Backlash between a pinion and its wheel has to be set by hand when a robot's column is fitted. This part carries the gearbox under a steel deck and makes that possible.

- Deck: a flat seat of Ø194 with a Ø100 H7 bore, 18.5 mm deep.
- Gearbox: pilot Ø130, 6 mm high, flange 140 mm square, four Ø11 holes on Ø165. Its Ø55 shaft passes up through this part.
- The deck's four M10 threads lie on Ø165 about the gearbox's middle position, which is 1 mm from the bore's axis, square to the line between the gears. Seen from above, the pinion lies at 215° from the wheel, that 1 mm points to 305°, and the threads stand at 45°, 135°, 225° and 315°.
- Move the pinion at least 0.4 mm either way along that line, turned with a plain bar from the side.
- At the peak: 14 kN of side load on the shaft, 57.5 mm above the gearbox's flange, and 500 N m that tries to turn the gearbox's body about the shaft. The setting mustn't creep.
- Greasy, enclosed.
- 120 a year.

An eccentric ring does this with one piece. Its spigot sits in the deck, and the recess for the gearbox's pilot is 1 mm off that axis. Swung 25° either way, it moves the pinion by sin 25° = 0.42 mm, which changes the backlash by about 0.3 mm at a 20° tooth angle. The gearbox's Ø11 holes leave M10 screws 0.5 mm, so the screws allow the shift.

It is turned from C45 to Ø190 x 14 mm with a Ø99.96 spigot, 12 mm high, and an Ø80 bore round the shaft. The recess, 7 mm deep, and four curved slots 12 mm wide are then milled about the offset axis.

The side load goes through pilot and spigot. The pilot is the tighter one, with 4.4 mm between its chamfers: 14,000 / (130 x 4.4) = 24 N/mm². The gearbox's 500 N m and the side load's 14 N m try to turn the joint. At the screws that is 514 / 0.0825 = 6.2 kN, which four M10 screws, tightened to about 25 kN each, hold by friction. The side load also tilts the gearbox, with 14 x 57.5 = 805 N m. Across the Ø165 that is at most 805 / 0.165 = 4.9 kN at one screw, well under its 25 kN, so the joint stays shut.

Four Ø8 holes in the rim take the bar. They lie between the slots.

The part in build123d (millimetres):

```python
"""Gearbox eccentric."""

import math
from functools import cache
from typing import NamedTuple
from build123d import *

PITCH = {3: 0.5, 4: 0.7, 5: 0.8, 6: 1, 8: 1.25, 10: 1.5, 12: 1.75, 16: 2}  # ISO 261 coarse
CLEARANCE = {3: 3.4, 4: 4.5, 5: 5.5, 6: 6.6, 8: 9, 10: 11, 12: 13.5}  # ISO 273 medium
COUNTERBORE = {5: (10, 6), 6: (11, 7), 8: (15, 9), 10: (18, 11), 12: (20, 13)}  # diameter and depth, for ISO 4762
COUNTERSINK = 2.24  # ISO 10642: head over thread diameter
LEAD_IN = 0.8  # chamfer of bores, spigots and shaft ends
PILOT_PLAY = 0.04  # off the diameter of a spigot in its H7 bore
UP = (0, 0, 1)
DOWN = (0, 0, -1)
ABOVE, BELOW = (Align.CENTER, Align.CENTER, Align.MIN), (Align.CENTER, Align.CENTER, Align.MAX)


class Holes(NamedTuple):
    """A pattern of like holes. kind: "tap", "clear", "sunk" (counterbored) or "countersunk" for a thread size; "ream" or "drill" for a diameter."""

    kind: str
    size: float
    at: list  # the mouths
    depth: float  # of the thread, or of the full diameter
    way: tuple = DOWN
    blind: bool = False
    fine: float = 0  # pitch of a fine thread

    @property
    def pitch(self):
        return self.fine or PITCH[self.size]

    @property
    def core(self):
        """The drill that goes before a tap or a reamer."""
        return round(self.size - self.pitch + 0.001, 1) if self.kind == "tap" else round(self.size) - 0.25

    @property
    def drilled(self):
        return self.depth + self.blind * (3 * self.pitch if self.kind == "tap" else 0.5)


def polar(radius, angle):
    return radius * math.cos(math.radians(angle)), radius * math.sin(math.radians(angle))


def row_of(pitch, count, middle=0):
    return [middle + pitch * (k - (count - 1) / 2) for k in range(count)]


def radial(kind, size, radius, angle, spots, depth, **more):
    """Holes in the side of a round piece, along the radius at that angle; spots are (sideways, z)."""
    (x, y), (u, v) = polar(1, angle), polar(1, angle + 90)
    return Holes(kind, size, [(radius * x + s * u, radius * y + s * v, z) for s, z in spots], depth, (-x, -y, 0), **more)


PINION_ANGLE = 215
GEARBOX_PILOT = 130
GEARBOX_PCD = 165
GEARBOX_PILOT_H = 6
ECCENTRIC_THROW, ECCENTRIC_SWING, ECCENTRIC_D, ECCENTRIC_T, ECCENTRIC_SPIGOT, ECCENTRIC_SPIGOT_H, ECCENTRIC_BORE, ECCENTRIC_SLOT = 1, 25, 190, 14, 100, 12, 80, 12
ECCENTRIC_RECESS_H = GEARBOX_PILOT_H + 1
ECCENTRIC_ANGLE = PINION_ANGLE + 90  # its throw lies across the line of centres
ECCENTRIC_SLOT_ANGLES = [45 + 90 * k - ECCENTRIC_ANGLE for k in range(4)]
ECCENTRIC_BAR_HOLES = [radial("drill", 8, ECCENTRIC_D / 2, a + 45, [(0, -ECCENTRIC_T / 2)], 16, blind=True) for a in ECCENTRIC_SLOT_ANGLES]


def place(origin, z_dir=UP, x_dir=None):
    return Location(Plane(origin, x_dir=x_dir, z_dir=z_dir))


def drill(*patterns):
    """Cuts hole patterns into the part that is being built; threads are plain, at the major diameter."""
    for holes in patterns:
        with Locations(*[place(p, -Vector(holes.way)) for p in holes.at]):
            if holes.kind == "sunk":
                Cylinder(COUNTERBORE[holes.size][0] / 2, COUNTERBORE[holes.size][1], align=BELOW, mode=Mode.SUBTRACT)
            if holes.kind == "countersunk":
                Cone(holes.size / 2, COUNTERSINK * holes.size / 2, (COUNTERSINK - 1) * holes.size / 2, align=BELOW, mode=Mode.SUBTRACT)
            if holes.blind:
                Cylinder(holes.core / 2, holes.drilled, align=BELOW, mode=Mode.SUBTRACT)
            Cylinder((holes.size if holes.kind in ("tap", "ream", "drill") else CLEARANCE[holes.size]) / 2, holes.depth, align=BELOW, mode=Mode.SUBTRACT)


def outline(*corners):
    """A face through corners (x, y), or (x, y, radius) where one is rounded."""
    spans, points = [], [Vector(c[0], c[1]) for c in corners]
    for k, corner in enumerate(corners):
        here, radius = points[k], corner[2] if len(corner) > 2 else 0
        back, on = (points[k - 1] - here).normalized(), (points[(k + 1) % len(points)] - here).normalized()
        half = math.acos(back.dot(on)) / 2
        reach = radius / math.tan(half)
        spans.append((here + back * reach, here + (back + on).normalized() * (radius / math.sin(half) - radius), here + on * reach))
    edges = []
    for k, (start, middle, end) in enumerate(spans):
        if (start - spans[k - 1][2]).length > 1e-6:
            edges.append(Edge.make_line(spans[k - 1][2], start))
        if (end - start).length > 1e-6:
            edges.append(Edge.make_three_point_arc(start, middle, end))
    face = Face(Wire(edges))
    return face if face.normal_at().Z > 0 else -face


def chamfered(profile):
    """The corners of a turned profile, from (diameter, z), or (diameter, z, chamfer), to (radius, z)."""
    points, corners = [Vector(c[0] / 2, c[1]) for c in profile], []
    for k, corner in enumerate(profile):
        ways = [points[k - 1] - points[k], points[(k + 1) % len(points)] - points[k]]
        corners += [points[k] + way.normalized() * corner[2] for way in ways] if len(corner) > 2 else [points[k]]
    return [(p.X, p.Y) for p in corners]


def half_section(profile):
    return Plane.XZ * outline(*chamfered(profile))


ECCENTRIC_PROFILE = [
    (ECCENTRIC_BORE, -ECCENTRIC_T), (ECCENTRIC_D, -ECCENTRIC_T, 0.5), (ECCENTRIC_D, 0, 0.5), (ECCENTRIC_SPIGOT - PILOT_PLAY, 0),
    (ECCENTRIC_SPIGOT - PILOT_PLAY, ECCENTRIC_SPIGOT_H, LEAD_IN), (ECCENTRIC_BORE, ECCENTRIC_SPIGOT_H, 0.5),
]


@cache
def make_gearbox_eccentric():
    """z = 0 bears on the deck; the gearbox's recess and the slots for its screws lie off the axis, toward +x."""
    with BuildPart() as eccentric:
        revolve(half_section(ECCENTRIC_PROFILE), Axis.Z)
        with Locations((ECCENTRIC_THROW, 0, -ECCENTRIC_T)):
            Cylinder(GEARBOX_PILOT / 2, ECCENTRIC_RECESS_H, align=ABOVE, mode=Mode.SUBTRACT)
            Cone(GEARBOX_PILOT / 2 + LEAD_IN, GEARBOX_PILOT / 2, LEAD_IN, align=ABOVE, mode=Mode.SUBTRACT)
        with BuildSketch():
            for angle in ECCENTRIC_SLOT_ANGLES:
                SlotArc(Edge.make_three_point_arc(*[Vector(ECCENTRIC_THROW, 0) + polar(GEARBOX_PCD / 2, a) for a in row_of(ECCENTRIC_SWING, 3, angle)]), ECCENTRIC_SLOT)
        extrude(amount=-ECCENTRIC_T, mode=Mode.SUBTRACT)
        drill(*ECCENTRIC_BAR_HOLES)
    return eccentric.part


result = make_gearbox_eccentric()
```
